This is the core of a floor robot's brush roller. A finned silicone sleeve grips its outside. The sleeve's bore is 27.3 mm relaxed and needs 2 to 3% of stretch to hold. An end piece is glued into each end, with flanges 161 mm apart, and both will be made to suit the bore that you choose.

The roller turns at 1,000 rpm and rides on the floor with 2 N. A jam puts 0.2 N m through it. Users pull it out to cut off hair and may wash it. Weight matters a little, since the brush head floats on its own fins. Yearly need: 50,000.

The sleeve and the glued ends both want a constant diameter over 161 mm. A moulded core would need draft: at 0.6° it would lose 1.7 mm of radius along that length. Drawn aluminium tube has none, does not rust when washed, and only has to be sawn to length.

The outside is 28 mm, which stretches the sleeve by 2.6%. The wall is 1 mm. Strength does not decide it. The jam gives 200 / (2 x π x 13.5² x 1) = 0.2 MPa of shear, and 2 N in the middle bends it by far less than 0.01 mm. A 1 mm wall weighs about 37 g, where 2 mm would weigh 71 g and press the fins harder on the floor.

There are no holes or grooves. The sleeve's grip and the glue carry the torque, so the saw cut is the only operation that shapes it.

The part in CadQuery (millimetres):

```python
"""Roller tube."""

import cadquery as cq

ROLLER_L = 165
TUBE_D = 28
TUBE_WALL = 1
FLANGE_T = 1.5

SLEEVE_Z = (-1 - FLANGE_T, -ROLLER_L + FLANGE_T)  # the tube's two ends, on its axis; z = 0 lies 2.5 mm beyond the first

tube = (
    cq.Workplane("XY", origin=(0, 0, SLEEVE_Z[0]))
    .circle(TUBE_D / 2)
    .circle(TUBE_D / 2 - TUBE_WALL)
    .extrude(SLEEVE_Z[1] - SLEEVE_Z[0])
)

result = tube
```
